Where one arm link turns on the next, six screw heads and an open gap show, and this part covers both. Depths run along the joint's axis from the fixed link's face. A fixed flange, 70 mm across, ends at 2 mm. On it stand the heads of eight M3 cap screws, on a 62 mm circle; they reach 67.5 mm across and end at 5 mm. The moving link has a 68 mm seat from 8 to 17 mm, then steps up to 70 mm; its countersunk screws lie at 12.5 mm, 0.2 mm below the seat. The link turns past the flange at up to 225° a second. Service staff must reach the screws without taking the arm apart. 400 a year, indoors, with hands touching it.

To come off without dismantling the arm, the cover has to stretch, so it is a silicone ring cut from tube, with its bore ground wider at one end. There is nothing to mould.

The bore is 66.6 mm on a 68 mm seat, a stretch of 2%. That holds it without glue, and it can be rolled back from the screws. The wall is 1.7 mm; once stretched, the band stands about 0.7 mm proud of the 70 mm links.

It is 14.5 mm wide, from 2.4 to 16.9 mm. The first 5.6 mm hang free over the gap and the rest grips the seat. The 0.4 mm left at the flange keeps it off the flange's face as the link turns, but not off the eight screw heads that stand there. They reach 67.5 mm across, and the free part of a plain ring would draw in from 68 toward 66.6 mm, up to 0.45 mm a side too tight, and could rub on them. So the bore is opened to 68.4 mm from 2.4 to 6 mm, ground out with the ring held in a sleeve. That leaves a wall of 0.8 mm there, and 0.45 mm of air beside the heads.

The part in FreeCAD (millimetres):

```python
"""Medium band."""

import FreeCAD as App
import Part
from FreeCAD import Vector

RING_T = 2
BAND_T = 1
RELIEF_D, RELIEF_TOP = 68.4, 6  # the bore is wider here, clear of the screw heads on the fixed flange

d, band = 70, 17


def make_ring(bore, outside, z0, z1):
    """A plain ring about z, from z0 to z1."""
    base = Vector(0, 0, z0)
    return Part.makeCylinder(outside / 2, z1 - z0, base).cut(Part.makeCylinder(bore / 2, z1 - z0, base))


ring = make_ring(round(0.98 * (d - 2 * BAND_T) - 0.05, 1), d, RING_T + 0.4, band - 0.1)
relief = Part.makeCylinder(RELIEF_D / 2, RELIEF_TOP - RING_T, Vector(0, 0, RING_T))

result = ring.cut(relief)
Part.show(result)
```
